- Four of these hang a glider chair's seat frame from its base. One piece must fit left, right, front and rear: 80,000 a year.
- Datum: the upper pivot axis. The lower pivot is parallel, 185 mm away.
- It swings between two tubes whose faces are 53 mm apart, and must leave 16 mm of finger room on each side.
- Each pivot has a plain bush: body 14 mm across and 8 long, flange 20 × 1 mm. The upper flange faces inboard, the lower one outboard. Behind each bush comes a 16 mm washer with an M8 head or nut.
- A 20 mm tie tube joins left and right links, 60 mm from the datum towards the lower pivot. Its end is 32 mm inboard of the link's mid-plane.
- A 22 mm rubber stop strikes around the tie's axis, centred 46.5 mm inboard of the mid-plane.
- Loads: 555 N tension; 1,100 N from the stop.
- Outdoors.

The shape has two eyes, ribs and a tall boss, and 80,000 a year pays for a die, so I cast it in A380 aluminium. Only the bush seats, the tie's socket and its screw hole are machined. A380's copper makes it corrode outdoors, so the link is powder-coated, all but its bush seats.

The body is 14 mm thick, which leaves 19.5 mm on each side. A 3 mm web with 3.5 mm ribs keeps the walls even. The weakest section, beside the boss's core, is about 140 mm², so 555 N means 4 MPa. The stop strikes nearly square to the link and bends that section far harder: 1,100 N × 60 × 125 / 185 mm = 45 Nm, about 28 MPa. A380 yields near 160 MPa, so stiffness and casting still set these sizes. The blow also twists the link, with 1,100 N × 46.5 mm = 51 Nm. Open ribs are weak in twist, so the tie must carry most of that, and its screws must be tight. Each eye has a 22 mm recess behind its seat for the washer and the head or nut.

The boss is 29 mm across and stands 50 mm inboard, so that the stop strikes it. At its root, 1,100 N × 39.5 mm = 43 Nm gives about 27 MPa, and a gusset braces it towards the lower eye. It is cored from behind, leaving a 5 mm floor under a socket 20.5 mm wide and 25 deep. A screw through that floor holds the tie. The socket is cored too, 19.5 mm wide at its mouth and 24.5 deep with 1° of draft; boring then takes 0.5 to 0.9 mm a side. Cored from behind alone, the boss would end in a solid slug about 28 mm across and 30 long, which would shrink and turn porous where the socket is bored. The link is symmetrical about its length, so one die serves all four corners.

CAD program (FreeCAD, mm):

```python
"""Link."""

from math import acos, asin, cos, pi, radians, sin, tan
import FreeCAD as App
import Part
from FreeCAD import Vector

SCREW_HOLE = 6.6
LINK_L = 185
EYE_D, LINK_W, LINK_T, NECK_R = 48, 32, 14, 20
LINK_WEB, LINK_RIB, POCKET_R, ROOT_R, HUB_D = 3, 3.5, 1.5, 0.8, 29
BOSS_AT, BOSS_D, BOSS_H = 60, 29, 50
GUSSET_L, GUSSET_H = 54, 42
OUTER_DRAFT, POCKET_DRAFT, BOSS_DRAFT, CORE_DRAFT = 2, 4.5, 1, 2
BUSH_D = 14
BUSH_L = 8
CAST_BORE, LEAD_IN, RECESS_D = 12.4, 0.6, 22  # cored hole and mouth of each seat; the recess behind it takes the bolt's head or nut
SOCKET_D, SOCKET_DEPTH, SOCKET_FLOOR, CORE_D = 20.5, 25, 5, 22
EYES, BOSS_TOP = [(0, 0), (LINK_L, 0)], LINK_T / 2 + BOSS_H
SEATS = [
    App.Placement(Vector(x, 0, way * LINK_T / 2), App.Rotation(Vector(1, 0, 0), angle))
    for (x, _), way, angle in zip(EYES, (1, -1), (0, 180))
]  # each flange faces its tube


def drafted(arcs, z, height, draft):
    """Solid that narrows from z over height; its outline is arcs (x, y, radius, start, end) joined by lines.

    The outline runs counter-clockwise, so a clockwise arc is a hollow and its radius grows with the draft.
    """
    wires = []
    for level, inset in ((z, 0), (z + height, abs(height) * tan(radians(draft)))):
        points = []
        for x, y, radius, start, end in arcs:
            r = radius - inset if end > start else radius + inset
            points.append([Vector(x + r * cos(a), y + r * sin(a), level) for a in (start, (start + end) / 2, end)])
        edges = []
        for arc, following in zip(points, points[1:] + points[:1]):
            edges.append(Part.Arc(*arc).toShape())
            if arc[2].distanceToPoint(following[0]) > 1e-6:
                edges.append(Part.LineSegment(arc[2], following[0]).toShape())
        wires.append(Part.Wire(edges))
    return Part.makeLoft(wires, True, True)


def pocket(x1, r1, x2, r2):
    """Pocket on the +y side of the middle rib, between round walls about (x1, 0) and (x2, 0)."""
    low, high = LINK_RIB / 2 + POCKET_R, LINK_W / 2 - LINK_RIB - POCKET_R
    d1, d2 = r1 + POCKET_R, r2 + POCKET_R
    low1, high1 = asin(low / d1), asin(high / d1)
    low2, high2 = asin(low / d2), asin(high / d2)
    arcs = [
        (x1 + d1 * cos(low1), low, POCKET_R, pi + low1, 3 * pi / 2),
        (x2 - d2 * cos(low2), low, POCKET_R, -pi / 2, -low2),
        (x2, 0, r2, pi - low2, pi - high2),
        (x2 - d2 * cos(high2), high, POCKET_R, -high2, pi / 2),
        (x1 + d1 * cos(high1), high, POCKET_R, pi / 2, pi + high1),
        (x1, 0, r1, high1, low1),
    ]
    return drafted(arcs, LINK_T / 2, -(LINK_T - LINK_WEB) / 2, POCKET_DRAFT)


def core_pin(radius, height, draft):
    """Drafted round core on the origin, with its tip rounded."""
    pin = Part.makeCone(radius, radius - height * tan(radians(draft)), height)
    return pin.makeFillet(ROOT_R, [e for e in pin.Edges if abs(e.CenterOfMass.z - height) < 0.01])


def link_blank():
    """The upper eye is at the origin; the boss for the tie tube points along z."""
    neck_y = LINK_W / 2 + NECK_R
    neck = asin(neck_y / (EYE_D / 2 + NECK_R))
    neck_x = (EYE_D / 2 + NECK_R) * cos(neck)
    outline = [
        (LINK_L, 0, EYE_D / 2, neck - pi, pi - neck),
        (LINK_L - neck_x, neck_y, NECK_R, -neck, -pi / 2),
        (neck_x, neck_y, NECK_R, -pi / 2, neck - pi),
        (0, 0, EYE_D / 2, neck, 2 * pi - neck),
        (neck_x, -neck_y, NECK_R, pi - neck, pi / 2),
        (LINK_L - neck_x, -neck_y, NECK_R, pi / 2, neck),
    ]
    pockets = [
        pocket(0, EYE_D / 2, BOSS_AT, BOSS_D / 2 + 0.5),
        pocket(BOSS_AT, BOSS_D / 2 + 0.5, LINK_L, EYE_D / 2),
    ]
    pockets += [p.mirror(Vector(0, 0, 0), Vector(0, 1, 0)) for p in pockets]

    foot = (LINK_RIB - 0.2) / 2
    tip = foot - GUSSET_H * tan(radians(BOSS_DRAFT))
    bottom, top = LINK_T / 2, LINK_T / 2 + GUSSET_H
    slab = Part.Face(Part.makePolygon([
        Vector(BOSS_AT, -foot, bottom),
        Vector(BOSS_AT, foot, bottom),
        Vector(BOSS_AT, tip, top),
        Vector(BOSS_AT, -tip, top),
        Vector(BOSS_AT, -foot, bottom),
    ])).extrude(Vector(GUSSET_L + 2, 0, 0))
    triangle = Part.Face(Part.makePolygon([
        Vector(BOSS_AT, -LINK_W, bottom),
        Vector(BOSS_AT + GUSSET_L, -LINK_W, bottom),
        Vector(BOSS_AT, -LINK_W, top),
        Vector(BOSS_AT, -LINK_W, bottom),
    ])).extrude(Vector(0, 2 * LINK_W, 0))
    gusset = slab.common(triangle)

    bore, recess, draft = CAST_BORE / 2, RECESS_D / 2, tan(radians(POCKET_DRAFT))
    mouth = Part.makeCone(bore + (LINK_T / 2 - 1) * draft, BUSH_D / 2 + LEAD_IN, 1, Vector(0, 0, -1))
    cored = core_pin(recess, LINK_T - BUSH_L, POCKET_DRAFT).translated(Vector(0, 0, -LINK_T)).fuse(mouth)

    depth = (LINK_T - LINK_WEB) / 2
    floor = Vector(0, 0, LINK_WEB / 2)
    eye_pocket = Part.makeCone(EYE_D / 2 - LINK_RIB - depth * draft, EYE_D / 2 - LINK_RIB, depth, floor).cut(
        Part.makeCone(HUB_D / 2 + depth * draft, HUB_D / 2, depth, floor)
    )
    link = drafted(outline, 0, LINK_T / 2, OUTER_DRAFT)
    for tool in pockets:
        link = link.cut(tool)
    for x, y in EYES:
        link = link.cut(eye_pocket.translated(Vector(x, y, 0)))
    link = link.makeFillet(ROOT_R, [e for e in link.Edges if abs(e.CenterOfMass.z - LINK_WEB / 2) < 0.01])
    link = link.fuse(link.mirror(Vector(0, 0, 0), Vector(0, 0, 1)))

    boss = Part.makeCone(
        BOSS_D / 2, BOSS_D / 2 - BOSS_H * tan(radians(BOSS_DRAFT)), BOSS_H, Vector(BOSS_AT, 0, LINK_T / 2)
    )
    core = core_pin(CORE_D / 2, LINK_T + BOSS_H - SOCKET_DEPTH - SOCKET_FLOOR, CORE_DRAFT)
    core = core.translated(Vector(BOSS_AT, 0, -LINK_T / 2))
    link = link.fuse(gusset).fuse(boss).cut(core)
    for seat in SEATS:
        cored.Placement = seat
        link = link.cut(cored)
    return link


result = link_blank()
for x, y in EYES:
    result = result.cut(Part.makeCylinder(BUSH_D / 2, LINK_T, Vector(x, y, -LINK_T / 2)))
result = result.cut(Part.makeCylinder(SCREW_HOLE / 2, LINK_T + BOSS_H, Vector(BOSS_AT, 0, -LINK_T / 2)))
result = result.cut(Part.makeCylinder(SOCKET_D / 2, SOCKET_DEPTH, Vector(BOSS_AT, 0, BOSS_TOP - SOCKET_DEPTH)))
result = result.removeSplitter()
Part.show(result)
```
